A robot's lifting carrier rises 60 mm through an opening in its deck, and at the top a gap 42 mm high opens between the carrier's underside and the deck. This part closes that gap at the rear, so that no finger gets in, and travels with the carrier. Measured from the carrier's rear edge, the opening's edge lies 15 mm behind, and the carrier sways up to 2 mm toward it. The carrier is 404 mm wide there, and the opening 452 mm, with corners of radius 16 mm. Lugs and links fill its underside from 165 mm off the middle outward and reach 1 mm behind the edge; arms run beside it from 203 to 219 mm off the middle, and their round ends reach just as far back. It meets only hands. 500 a year.

A finger must not follow the carrier down, so the sheet has to run close to the opening's edge and still never touch it. I set its outer face 9 mm behind the carrier. That leaves 6 mm to the deck, and at least 4 mm when the carrier sways.

The face is 42 mm high, so at the top of the stroke its lower edge is level with the deck. It is 430 mm wide. A face only as wide as the carrier would leave 24 mm of the opening unguarded at each end, and there the arms' ends sink past the deck's edge at 14 mm, or 12 mm when the carrier sways, so a finger could get in and be caught. On its own the wider face would still leave 11 mm beside it, enough for a slim finger, and the arms would stand out 4 mm past it. So each end also has a lip 10 mm long, bent forward by 45 degrees, which reaches to 222 mm off the middle. The face passes 6.5 mm behind the arms' ends, and the lips pass them by just over 1 mm. Both stay 3 mm clear of the opening's round corners, and 4 mm is left beside the lips.

One bend makes the fixing flange, 28 mm deep with three 4.5 mm holes. The flange is only 320 mm long, because lugs and links hang further out; the face runs on behind them. Small slots at the flange's ends keep the bend from tearing the sheet.

Laser-cut stainless, 1.5 mm thick, needs no paint that hands could wear off.

CAD program (build123d, mm):

```python
"""Guard. Its top is at z = 0 and its face at y = 0."""

import math
from build123d import *

LEAD_IN = 0.5
GUARD_X, GUARD_LIP = 215, 10  # half the face's width, and the lips that reach round the arms' ends
GUARD_Y, GUARD_H, GUARD_T, GUARD_R, GUARD_FLANGE, GUARD_FLANGE_X, GUARD_SCREWS = -177, 42, 1.5, 8, 28, 160, (-140, 0, 140)
CLEAR = {3: 3.4, 4: 4.5, 5: 5.5, 6: 6.6, 8: 9}  # ISO 273
PITCH = {3: 0.5, 4: 0.7, 5: 0.8, 6: 1, 8: 1.25, 12: 1.75}
TAP_DRILL = {3: 2.5, 4: 3.3, 5: 4.2, 6: 5, 8: 6.8, 12: 10.2}
ON_FLOOR = (Align.CENTER, Align.CENTER, Align.MIN)
HANGING = (Align.CENTER, Align.CENTER, Align.MAX)
SIDES = (1, -1)  # right, left


def polar(radius, angle, centre=(0, 0)):
    return centre[0] + radius * math.cos(math.radians(angle)), centre[1] + radius * math.sin(math.radians(angle))


def holes(kind, size, depth, places, on=None):
    """Holes as (plane on the mouth, kind, size, depth): "drill", "ream", "blind ream" and "bore" by diameter, "tap", "fine tap", "blind tap" and "sunk" by thread.
    They start on the top of a plate as thick as they are deep, or on the plane given."""
    on = on or Plane.XY.offset(depth)
    return [(Plane(on.from_local_coords(place), x_dir=on.x_dir, z_dir=on.z_dir), kind, size, depth) for place in places]


def cut_holes(wanted):
    """Cuts such holes in the part that is being built. Threads stand at their major diameter."""
    for plane, kind, size, depth in wanted:
        radius = (CLEAR[size] if kind == "sunk" else size) / 2
        with Locations(plane):
            Cylinder(radius, depth, align=HANGING, mode=Mode.SUBTRACT)
            if kind == "sunk":  # ISO 10642
                Cone(radius, 1.12 * size, 1.12 * size - radius, align=HANGING, mode=Mode.SUBTRACT)
            if kind in ("ream", "blind ream", "bore"):
                Cone(radius, radius + LEAD_IN, LEAD_IN, align=HANGING, mode=Mode.SUBTRACT)
            if kind == "blind ream":  # the drill's point
                with Locations((0, 0, -depth)):
                    Cone(0, radius, 0.3 * size, align=HANGING, mode=Mode.SUBTRACT)
            if kind in ("ream", "bore"):
                with Locations((0, 0, -depth)):
                    Cone(radius + LEAD_IN, radius, LEAD_IN, align=ON_FLOOR, mode=Mode.SUBTRACT)
            if kind == "blind tap":
                Cylinder(TAP_DRILL[size] / 2, depth + 3 * PITCH[size], align=HANGING, mode=Mode.SUBTRACT)


def belt(*discs):
    """The outline that a belt takes anticlockwise round discs (x, y, radius): a negative radius is a hollow corner, 0 a sharp one."""
    ways = [math.degrees(math.atan2(b[1] - a[1], b[0] - a[0]) + math.asin((a[2] - b[2]) / math.dist(a[:2], b[:2]))) - 90
            for a, b in zip(discs, discs[1:] + discs[:1])]
    with BuildSketch() as outline:
        with BuildLine():
            for k, (a, b) in enumerate(zip(discs, discs[1:] + discs[:1])):
                if a[2]:
                    turn = (ways[k] - ways[k - 1]) % math.copysign(360, a[2])
                    ThreePointArc(*[polar(a[2], ways[k - 1] + turn * share, a) for share in (0, 0.5, 1)])
                Line(polar(a[2], ways[k], a), polar(b[2], ways[k], b))
        make_face()
    return outline.sketch


GUARD_SCREW_Y = GUARD_Y + GUARD_FLANGE - 9


def folded(points, thickness):
    """The section of a sheet whose outside runs anticlockwise through points, bent at a radius of one thickness."""
    ways = [(Vector(*b) - Vector(*a)).normalized() for a, b in zip(points, points[1:])]
    inward = [Vector(-w.Y, w.X) * thickness for w in ways]
    bends = [tuple(Vector(*p) + 2 / (1 + a.dot(b) / thickness ** 2) * (a + b))[:2] for p, a, b in zip(points[1:], inward, inward[1:])]
    first, last = [tuple(Vector(*points[k]) + inward[k])[:2] for k in (0, -1)]
    return belt((*points[0], 0), *[(*b, 2 * thickness) for b in bends], (*points[-1], 0), (*last, 0), *[(*b, -thickness) for b in bends[::-1]], (*first, 0))


with BuildPart() as wing:  # the right end of the face, with its lip
    extrude(folded([(GUARD_FLANGE_X, 0), (GUARD_X, 0), polar(GUARD_LIP, 45, (GUARD_X, 0))], GUARD_T), amount=GUARD_H, dir=(0, 0, -1))
    fillet(wing.edges().group_by(Axis.Z)[-1].sort_by(Axis.X)[-1], GUARD_R)
    with Locations((GUARD_FLANGE_X, 0, 0)):  # bend relief
        Box(2, 4 * GUARD_T, 6 * GUARD_T, align=(Align.MIN, Align.CENTER, Align.CENTER), mode=Mode.SUBTRACT)

with BuildPart() as guard:
    extrude(Plane.YZ * folded([(GUARD_FLANGE, 0), (0, 0), (0, -GUARD_H)], GUARD_T), amount=GUARD_FLANGE_X, both=True)
    add(wing.part)
    add(wing.part.mirror(Plane.YZ))
    cut_holes(holes("drill", CLEAR[4], GUARD_T, [(x, GUARD_SCREW_Y - GUARD_Y) for x in GUARD_SCREWS], Plane.XY))

result = guard.part
```
